Outside each wall of a motion platform's base, a pair of brackets holds a round bar to which loose cables can be tied. Design the bracket; 60 are needed a year.

Datum: the foot of the wall's outer face.
- The wall is 342 mm high and has M5 clearance holes at 45, 165 and 285 mm, one row for each bracket.
- The bar is 12 mm thick, 58 mm out and 312 mm up, parallel to the wall.
- A block between the two brackets is held by an M8 screw through each, 30 mm out and 215 mm up.
- The bottom plate extends 27 mm beyond the wall. The deck, 342 mm up, reaches 57 mm out.
- Cables run past the foot, no closer than 45 mm to the wall, up to 55 mm high.
- The load is a pull by hand.

The outline follows from what lies above and below. At the bar the bracket must reach 58 mm out with metal round the hole, so its upper part is 78 mm wide. At the foot it must stand on a 27 mm ledge and let cables by, so it is only 26 mm wide there. A straight slope joins the two over 230 mm; at 55 mm up it has reached 38 mm, still clear of the cables. The top stops at 330 mm, 12 mm below the deck.

I cut it by laser from 10 mm 6061-T6. The thickness lets the back edge take three M5 threads, 12 mm deep, so the screws come through the wall and no flange is needed. The bar's hole is 12.05 mm, a close fit that can be glued. A laser cut through 10 mm is only true to about 0.1 mm, so this hole is cut at 11 mm, then drilled and reamed to size. The block's hole is 9 mm, to allow for small errors between the two brackets.

CAD program (build123d, mm):

```python
"""Wall gusset. x outward from the wall, y up."""

import math
from build123d import *

PITCH = {3: 0.5, 4: 0.7, 5: 0.8, 6: 1, 8: 1.25, 10: 1.5, 12: 1.75, 20: 2.5}  # ISO coarse threads
CLEAR = {3: 3.4, 4: 4.5, 5: 5.5, 6: 6.6, 8: 9, 10: 11, 12: 13.5, 20: 22}  # ISO 273 medium
CORE = {3: 2.5, 4: 3.3, 5: 4.2, 6: 5, 8: 6.8, 10: 8.5, 12: 10.2, 20: 17.5}  # tap drills
WALL_T = 10
GUSSET_TOP = 78
GUSSET_LOW = 26
GUSSET_SCREWS = (45, 165, 285)
GUSSET_H = 330
TIE_BORE = 12.05
TIE_AT = (58, 312)
BLOCK_AT = (30, 215)
X = Vector(1, 0, 0)
Z = Vector(0, 0, 1)
HIGH = (Align.CENTER, Align.CENTER, Align.MAX)


def at(point, way=Z, across=None):
    """A place whose z points along way."""
    return Location(Plane(origin=Vector(point), x_dir=across, z_dir=way))


def level(points, z=0, way=Z):
    return [at((x, y, z), way) for x, y in points]


def drill(places, diameter, depth):
    with Locations(*places):
        Cylinder(diameter / 2, depth, align=HIGH, mode=Mode.SUBTRACT)


def tap(places, size, depth):
    """Blind tapped holes: the thread, and the core three pitches deeper."""
    drill(places, size, depth)
    drill(places, CORE[size], depth + 3 * PITCH[size])


def outline(points, radius=0, inset=0):
    """A polygon's face with rounded corners (a point may carry its own radius), shrunk by inset."""
    corners = [Vector(p[0], p[1]) for p in points]
    sense = math.copysign(1, sum(a.cross(b).Z for a, b in zip(corners, corners[1:] + corners[:1])))
    arcs = []
    for i, corner in enumerate(corners):
        into, out = (corner - corners[i - 1]).normalized(), (corners[(i + 1) % len(corners)] - corner).normalized()
        turn = math.atan2(into.cross(out).Z, into.dot(out)) * sense
        tip = corner + Z.cross(into + out).normalized() * sense * inset / math.cos(turn / 2)
        r = points[i][2] if len(points[i]) > 2 else radius
        r = r and r - math.copysign(inset, turn)
        run = r * math.tan(abs(turn) / 2)
        arcs.append((tip - into * run, into, tip + out * run) if r > 0 else (tip, None, tip))
    edges = []
    for (start, into, end), following in zip(arcs, arcs[1:] + arcs[:1]):
        edges += [Edge.make_tangent_arc(start, into, end)] if into else []
        edges.append(Edge.make_line(end, following[0]))
    face = Face(Wire(edges))
    return face if face.normal_at().Z > 0 else -face


with BuildPart() as gusset:
    extrude(outline([(0, 0), (GUSSET_LOW, 0), (GUSSET_TOP, 230, 40), (GUSSET_TOP, GUSSET_H, 12), (0, GUSSET_H)]), WALL_T / 2, both=True)
    tap([at((0, y, 0), -X) for y in GUSSET_SCREWS], 5, 12)
    drill(level([TIE_AT], WALL_T / 2), TIE_BORE, WALL_T)
    drill(level([BLOCK_AT], WALL_T / 2), CLEAR[8], WALL_T)

result = gusset.part
```
